Three rubber vacuum hoses, 36 mm thick, hang beside the painted iron arm of a press-shop robot and slap against it at every swing. Design the fender that they hit instead.

It sits on a flat boss of 74 x 60 mm whose edge is rounded by 3 mm, the long side along the arm. The datum is the boss face at its middle, where there is an M8 tapped hole. A stock steel sleeve stands on that face round the screw: 11 mm outside up to 6.5 mm high, then a 15 mm flange up to 8 mm. The screw head on it is 13 mm across and 8 mm high. No hose may touch metal.

Allow 50 N from a swinging hose. No drive force reaches the part. Expect oil mist and coolant. We need 1,500 a year.

The hoses need a soft, oil-proof surface that stands clear of the screw. Nitrile rubber withstands the oil, and a plain block can be compression-moulded in one piece.

The screw head ends 16 mm above the boss, so I make the block 20 mm high and sink the head 4 mm below the face. The foot is 66 x 54 mm, which stays on the flat of the boss. The sides lean in by 6° so that the block leaves the mould, and a 4 mm radius round the face keeps it from cutting the hoses.

The hole has two steps. Below, 10.6 mm grips the 11 mm sleeve. Above, it opens from just under 16 mm to 17 mm and clears the flange and the head. The step lies at 7.5 mm and the underside of the flange at 6.5 mm, so tightening the screw nips the rubber by 1 mm. The sleeve takes the rest of the screw's force, and the rubber cannot creep away under it.

CAD program (build123d, mm):

```python
"""Damper."""

import math
from build123d import *

DRAFT = 1.5
DAMPER, DAMPER_SLEEVE, DAMPER_HOLLOW_R = (66, 54, 20), (11, 6.5), 105
CUT = Mode.SUBTRACT


def XY(z):
    return Plane.XY.offset(z)


def XZ(y):
    return Plane.XZ.offset(-y)


def polar(r, angle, centre=(0, 0)):
    return centre[0] + r * math.cos(math.radians(angle)), centre[1] + r * math.sin(math.radians(angle))


def around(items):
    """Each item of a closed chain, between its two neighbours."""
    return zip(items[-1:] + items[:-1], items, items[1:] + items[:1])


def rounded(corners):
    """The outline of a polygon with a radius at each corner."""
    corners = [(*c, 0)[:3] for c in corners]
    if sum(a[0] * b[1] - b[0] * a[1] for _, a, b in around(corners)) < 0:
        corners.reverse()
    circles = []
    for before, (u, v, r), after in around(corners):
        p = Vector(u, v)
        a, b = (Vector(*before[:2]) - p).normalized(), (Vector(*after[:2]) - p).normalized()
        centre = p + (a + b) * (r / abs(a.cross(b).Z)) if r else p
        circles.append((centre.X, centre.Y, math.copysign(r, b.cross(a).Z)))
    return circles


def oblong(u0, u1, v0, v1, r):
    return rounded([(u0, v0, r), (u1, v0, r), (u1, v1, r), (u0, v1, r)])


def grown(circles, by):
    return [(u, v, r + by) for u, v, r in circles]


def tangent_normal(a, b):
    return math.degrees(math.atan2(b[1] - a[1], b[0] - a[0]) - math.acos((a[2] - b[2]) / math.dist(a[:2], b[:2])))


def outline(circles, plane=Plane.XY):
    """The sketch inside a taut line round the circles, taken anticlockwise."""
    if len(circles) == 1:
        return plane * Pos(*circles[0][:2]) * Face(Wire.make_circle(circles[0][2]))
    edges = []
    for before, circle, after in around(circles):
        start, end, r = tangent_normal(before, circle), tangent_normal(circle, after), circle[2]
        sweep = (end - start) % 360 if r > 0 else -((start - end) % 360)
        if r:
            edges.append(Edge.make_three_point_arc(*(polar(r, start + sweep * k / 2, circle) for k in range(3))))
        edges.append(Edge.make_line(polar(r, end, circle), polar(after[2], end, after)))
    return plane * Face(Wire(edges))


def turn(profile, plane=Plane.XY, mode=Mode.ADD):
    """Revolves a profile about the plane's normal."""
    side = Plane(plane.origin, x_dir=plane.x_dir, z_dir=-plane.y_dir)
    return revolve(outline(rounded(profile), side), Axis(plane.origin, plane.z_dir), mode=mode)


def tube(bore, outside, z0, z1):
    return [(bore / 2, z0), (outside / 2, z0), (outside / 2, z1), (bore / 2, z1)]


def pad(circles, level, start, end, edge=0, draft=DRAFT, mode=Mode.ADD, both=False):
    """Extrudes an outline from one level to another, with draft and a radius on its far edge, or on both."""
    first, last = level(start), level(end)
    with BuildPart() as feature:
        if draft:
            loft([outline(circles, first), outline(grown(circles, -abs(end - start) * math.tan(math.radians(draft))), last)], ruled=True)
        else:
            extrude(outline(circles, first), abs(end - start), dir=(last.origin - first.origin).normalized())
        if edge:
            ends = (first, last) if both else (last,)
            fillet([e for e in feature.edges() if any(abs(p.to_local_coords(e @ 0.5).Z) < 1e-3 for p in ends)], edge)
    return feature.part if mode == Mode.PRIVATE else add(feature.part, mode=mode)


def panel(size, r, at=(0, 0)):
    return oblong(at[0] - size[0] / 2, at[0] + size[0] / 2, at[1] - size[1] / 2, at[1] + size[1] / 2, r)


horns = 0

with BuildPart() as damper:
    pad(panel(DAMPER, 10), XY, 0, DAMPER[2] + horns, edge=4, draft=6)
    pad([(0, 0, 8.5)], XY, DAMPER[2] + horns, DAMPER_SLEEVE[1] + 1, draft=3, mode=CUT)
    turn(tube(0, DAMPER_SLEEVE[0] - 0.4, 0, 8), mode=CUT)
    if horns:
        pad([(0, DAMPER[2] + DAMPER_HOLLOW_R, DAMPER_HOLLOW_R)], XZ, -DAMPER[1], DAMPER[1], draft=0, mode=CUT)

result = damper.part
```
